A robot's 12 V battery is a taped block of ten AA cells, and its live front end faces two metal motors. One cover a year is needed for that end. The datum is the middle of the block's front face.

- Cells are 14.3 mm in diameter, in two tiers of five, at 14.5 mm pitch both ways.
- Welded strips and a fuse up to 1 mm thick lie on the face, along each tier. Strips of different tiers must not touch.
- One lead starts in the lower tier and must reach the top round the end of the block. Two 1.5 mm leads leave upward at 24 and 29 mm to the left.
- The motors stand 4.7 mm ahead of the cells, and the cover must stay at least 1 mm off them.
- The pack is pushed in against two stops that meet the cover's front near its top edge.
- The cover must find its place by itself and stay on without screws.

The cover has to insulate, so it is plastic, and its pegs, rib and thin walls come out of one print in nylon powder.

It follows the block's outline, 72.3 x 28.8 mm with rounded ends. Inside are 2 mm of room for the strips and the 1.5 mm leads. With a 1.2 mm front wall it is 3.2 mm deep, which leaves 1.5 mm to the motors.

A rib 3 mm wide stands between the tiers and reaches back to the cells. It keeps the two rows of strips apart and props the front wall. It is 58 mm long, so about 6 mm stays open at each end, and the lower lead passes there. Two 1.5 mm notches in the top edge let both leads out.

Two pegs locate the cover. Four neighbouring cells leave a gap of 6.2 mm between them, so a 6 mm peg fits closely. The pegs reach 8 mm in, have chamfered tips, and give the hot melt that fixes the cover something to hold.

The model, in build123d:

```python
"""Pack cap. Covers the pack's front end, which lies on z = 0; y is up. Its rib parts the two tiers, and its pegs enter between the cells."""

from build123d import *

LEAD_IN = 0.3
CELL_D = 14.3
CELL_PITCH = 14.5
CELL_COLUMNS = 5
PAD_L = (CELL_COLUMNS - 1) * CELL_PITCH
CAP_ROOM, CAP_WALL, CAP_RIB = 2, 1.2, 3
CAP_PEG_D, CAP_PEG_L, CAP_PEG_PITCH = 6, 8, 3 * CELL_PITCH
PACK_WIRE_D, PACK_WIRES_Y = 1.5, (24, 2 * CELL_PITCH)  # where the red and the black lead leave the cap
DOWN = (Align.CENTER, Align.CENTER, Align.MAX)

wide, high = PAD_L + CELL_D, CELL_PITCH + CELL_D
with BuildPart() as cap:
    with BuildSketch():
        RectangleRounded(wide, high, CELL_D / 2)
    extrude(amount=CAP_ROOM + CAP_WALL)
    with BuildSketch():
        RectangleRounded(wide - 2 * CAP_WALL, high - 2 * CAP_WALL, CELL_D / 2 - CAP_WALL)
        with Locations(*[(y, high / 2) for y in PACK_WIRES_Y]):
            Rectangle(PACK_WIRE_D, 4 * CAP_WALL)
        Rectangle(PAD_L, CAP_RIB, mode=Mode.SUBTRACT)
    extrude(amount=CAP_ROOM, mode=Mode.SUBTRACT)
    with Locations((0, 0, CAP_ROOM)), GridLocations(CAP_PEG_PITCH, 0, 2, 1):
        Cylinder(CAP_PEG_D / 2, CAP_ROOM + CAP_PEG_L, align=DOWN)
    chamfer(cap.edges().group_by(Axis.Z)[0], 2 * LEAD_IN)

result = cap.part
```
